Hot air leaves a tracked carrier's hull through slots in its rear wall, and rain and soil thrown up by a tiller must not get in the same way. We need a shield for the slots, 200 a year, one for each side.

Measure x back from the wall's rear face, y out from the machine's middle, and z down from the underside of a steel brace that roofs the place. Six upright slots fill y 99 to 179, z 8 to 88, and open 47 cm2; leave the air about as much. Brace and wall are both steel and can be welded to.

Keep clear of four neighbours: a hitch link that turns as near as x 34, a plate on the hull's side at y 189, a cable gland that reaches out to y 88, and on the right side a radio receiver on the wall below, 24 mm deep from y 68 to 132, with its top at z 113 and its aerial socket at z 99.

One L-shaped piece does it, laser-cut from 2 mm S235 and folded once. Its face stands 24 mm off the wall and its outer edge is folded forward to meet it. The top edge meets the brace, so the plate is welded on two sides and closed toward the top and the outside, where the tracks run.

The air leaves below and at the inner edge: 24 x 92 plus 24 x 96 mm is 45 cm2, close to the slots' 47. On the right the receiver lies 17 mm under 40 mm of the lower opening, which costs at most 40 x 7 mm and leaves 42 cm2.

The face runs from y 92 to 186 and is 96 mm tall, which overlaps the slots by 7 mm or more all round. Its back lies at x 26, so the hitch link passes with 8 mm to spare. The outer edge stays 3 mm off the plate on the hull's side, and the inner one 4 mm off the gland. The lower edge ends 3 mm above the aerial socket.

The model, in CadQuery:

```python
"""Splash plate.

x runs forward from the wall's rear face, so the plate lies at negative x; y runs out from the machine's middle; z = 0 is at the plate's mid-height, 48 mm under the brace.
"""

import cadquery as cq

BEND_R = {1.5: 2, 2: 2, 3: 3.5, 4: 5, 5: 6, 6: 6}  # inner bend radius for each thickness of sheet
SKIN_T = 2
SPLASH_Y, SPLASH_GAP, SPLASH_H = (92, 186), 24, 96  # the air leaves under and beside it

inner, outer = SPLASH_Y
bend_x = -SPLASH_GAP + BEND_R[SKIN_T]
bend_y = outer - SKIN_T - BEND_R[SKIN_T]

plate = (
    cq.Workplane("XY")
    .moveTo(-SPLASH_GAP, inner)
    .lineTo(-SPLASH_GAP, bend_y)
    .tangentArcPoint((bend_x, outer - SKIN_T), relative=False)
    .lineTo(0, outer - SKIN_T)
    .lineTo(0, outer)
    .lineTo(bend_x, outer)
    .tangentArcPoint((-SPLASH_GAP - SKIN_T, bend_y), relative=False)
    .lineTo(-SPLASH_GAP - SKIN_T, inner)
    .close()
    .extrude(SPLASH_H / 2, both=True)
)

result = plate
```
